Seven 18.4 × 65 mm lithium cells stand in a mower's removable battery, and this is the lower half of its case, 50,000 a year. Heights count down from the joint with the upper half, which is welded on and located by a pin and a socket at x ±40.3, y 8. The cells end at 33.2 mm, with 0.3 mm connecting strips below them; four stand at x ±10 and ±30, y −12.4, and three at x 0 and ±20, y 4.9. A protection board, 56 × 1.6 mm, stands at y 21.5. The bay is 90 × 55 mm at its mouth and narrows upward by 0.7° a side, to 88.9 × 53.9 mm at the joint; its front right corner, seen from above, is cut off by 12 mm. A hatch supports the pack at 35.5 mm; its face is at 42.8, and two ribs leave 34 mm free in the middle. Fingertips must be able to pull the pack out downward.

A battery case needs a flame-retardant plastic that welds and withstands knocks, so it is PC-ABS V0, moulded with 2 mm walls. The outside is 88.2 × 53.2 mm at the joint, which leaves 0.3 mm to the bay on each side there, so the weld must leave no flash outside. The cut corner is repeated, so the pack goes in one way only.

The floor's inside is at 33.5 mm, right under the strips. Rings 7 mm high hold each cell in an 18.6 mm bore, with channels cut through them for the strips. Two slotted blocks hold the protection board upright.

The base is closed and has a T-handle: a web 30 mm long and 2 mm thick over a 31 × 9 mm bar. It stands 6.8 mm out, 0.5 mm short of the hatch, and leaves 4.8 mm for fingertips. Two slides in the mould form the upper side of the bar. A pin on one side and a socket on the other align the weld. The end strip runs 20 mm from the middle of its cell toward the pin, and the foot of a boss 5 mm across at the rim, like the socket's, would stand 0.1 mm in its way. The pin's boss is therefore 4 mm across at the rim, which leaves the strip 0.4 mm. The upper half has the same pin and end strip, so its designer is asked for a 4 mm boss there too.

The model, in CadQuery:

```python
"""Pack base. The lower half, turned over: closed, with a T-handle to draw the pack out by."""

import math
import cadquery as cq

BAY_W = 90
BAY_L = 55
BAY_R = 6
BAY_KEY = 12                                # one corner of bay and pack is cut off, so that the pack goes in one way only
CELL_D = 18.4
CELL_L = 65
CELL_PITCH = 20
LINK_W = 8
LINK_T = 0.3
CELLS = [((k - 3) * CELL_PITCH / 2, -12.4 + k % 2 * CELL_PITCH * math.sin(math.radians(60))) for k in range(7)]
PACK_PLAY = 0.9
PACK_WALL = 2
PACK_GRIP = (30, 9, 6.8)
PACK_W = BAY_W - 2 * PACK_PLAY
LINK_PAD_GAP = 1.4
TERMINAL_TURN, TERMINAL_OUT = 70, 6         # the end strip points away from the next cell
BMS_W = 56
BMS_Y = 21.5
PACK_H = CELL_L / 2 + LINK_T + LINK_PAD_GAP / 2 + PACK_WALL  # half its height
BOARD_T = 1.6


def tan(degrees):
    return math.tan(math.radians(degrees))


def peg(x, y, z0, z1, d, draft=1):
    """A round boss or core pin from its root z0 to its tip z1, d across at the tip."""
    h = abs(z1 - z0)
    cone = cq.Solid.makeCone(d / 2 + h * tan(draft), d / 2, h, cq.Vector(x, y, z0), cq.Vector(0, 0, z1 - z0))
    return cq.Workplane(obj=cone)


def rib(x0, x1, y, z0, z1, t, draft=0.6):
    """A rib from x0 to x1 in plan, from its root z0 to its edge z1, t thick at the edge."""
    grow = 2 * abs(z1 - z0) * tan(draft)
    return (
        cq.Workplane("XY", origin=((x0 + x1) / 2, y, z0))
        .rect(abs(x1 - x0) + grow, t + grow)
        .extrude(z1 - z0, taper=draft)
    )


def bay_plan(inset):
    """The battery bay's outline, moved in by inset, with its keyed corner at the front left."""
    w, l, key_r = BAY_W / 2, BAY_L / 2, 5
    leg = key_r * tan(22.5)
    # centre, radius, and first and last angle of each corner
    corners = [
        (-w + BAY_R, -l + BAY_R, BAY_R, 180, 270),
        (w - BAY_R, -l + BAY_R, BAY_R, 270, 360),
        (w - BAY_R, l - BAY_R, BAY_R, 0, 90),
        (-w + BAY_KEY + leg, l - key_r, key_r, 90, 135),
        (-w + key_r, l - BAY_KEY - leg, key_r, 135, 180),
    ]
    plan = cq.Workplane("XY")
    for k, (x, y, r, a0, a1) in enumerate(corners):
        start, middle, end = [
            (x + (r - inset) * math.cos(math.radians(a)), y + (r - inset) * math.sin(math.radians(a)))
            for a in (a0, (a0 + a1) / 2, a1)
        ]
        plan = plan.lineTo(*start) if k else plan.moveTo(*start)
        plan = plan.threePointArc(middle, end)
    return plan.close()


def link_places():
    """Middle and direction of the strips on the end of the cells; the last is a terminal."""
    links = [
        ((a[0] + b[0]) / 2, (a[1] + b[1]) / 2, math.degrees(math.atan2(b[1] - a[1], b[0] - a[0])))
        for a, b in zip(CELLS[0:6:2], CELLS[1:6:2])
    ]
    x, y = CELLS[6]
    turn = math.radians(TERMINAL_TURN)
    return [*links, (x + TERMINAL_OUT * math.cos(turn), y + TERMINAL_OUT * math.sin(turn), TERMINAL_TURN)]


def pack_shell():
    """Open side on z = 0. The weld's ridge on the rim melts away and is left out"""
    floor, dowel, y = PACK_H - PACK_WALL, PACK_W / 2 - 3.8, 8

    half = bay_plan(PACK_PLAY).extrude(PACK_H, taper=0.7).faces(">Z").edges().fillet(2)
    half = half.cut(bay_plan(PACK_PLAY + PACK_WALL).extrude(floor, taper=0.7))

    # cell sockets and board holders
    for cell in CELLS:
        half = half.union(peg(*cell, floor + 1, floor - 7, CELL_D + 3.6))
    half = half.union(
        cq.Workplane("XY", origin=(0, 0, floor + 1))
        .pushPoints([(BMS_W / 2 + 0.8, 21), (-BMS_W / 2 - 0.8, 21)])
        .rect(6, 7)
        .extrude(-9, taper=1)
    )

    # room for the cells, the strips and the board
    for cell in CELLS:
        half = half.cut(peg(*cell, floor - 8, floor, CELL_D + 0.2, 0.6))
    for link_x, link_y, turn in link_places():
        half = half.cut(
            cq.Workplane("XY", origin=(link_x, link_y, floor - 8))
            .transformed(rotate=(0, 0, turn))
            .rect(CELL_PITCH + LINK_W + 1, LINK_W + 1.2)
            .extrude(8, taper=1)
        )
    half = half.cut(
        cq.Workplane("XY", origin=(0, BMS_Y, floor - 9))
        .rect(BMS_W + 0.7, BOARD_T + 0.7)
        .extrude(9, taper=1)
    )

    # dowel, slimmer than the socket's boss, to clear the end strip
    half = (
        half.union(peg(dowel, y, floor + 1, 0, 4, 0.6))
        .union(rib(dowel, dowel + 2.4, y, floor + 1, 0, 3))
        .union(peg(dowel, y, 0, -3, 2.6))
    )

    # dowel socket
    return (
        half.union(peg(-dowel, y, floor + 1, 0, 5, 0.6))
        .union(rib(-dowel, -dowel - 2.4, y, floor + 1, 0, 4))
        .cut(peg(-dowel, y, 0, 8, 2.6, 0.6))
    )


length, width, high = PACK_GRIP
stem = cq.Workplane("XY", origin=(0, 0, PACK_H - 1)).rect(length, 2).extrude(high)
grip = (
    cq.Workplane("XY", origin=(0, 0, PACK_H + high - 2))
    .placeSketch(cq.Sketch().rect(length + 1, width).vertices().fillet(2))
    .extrude(2, taper=3)
)

result = pack_shell().union(stem).union(grip)
```
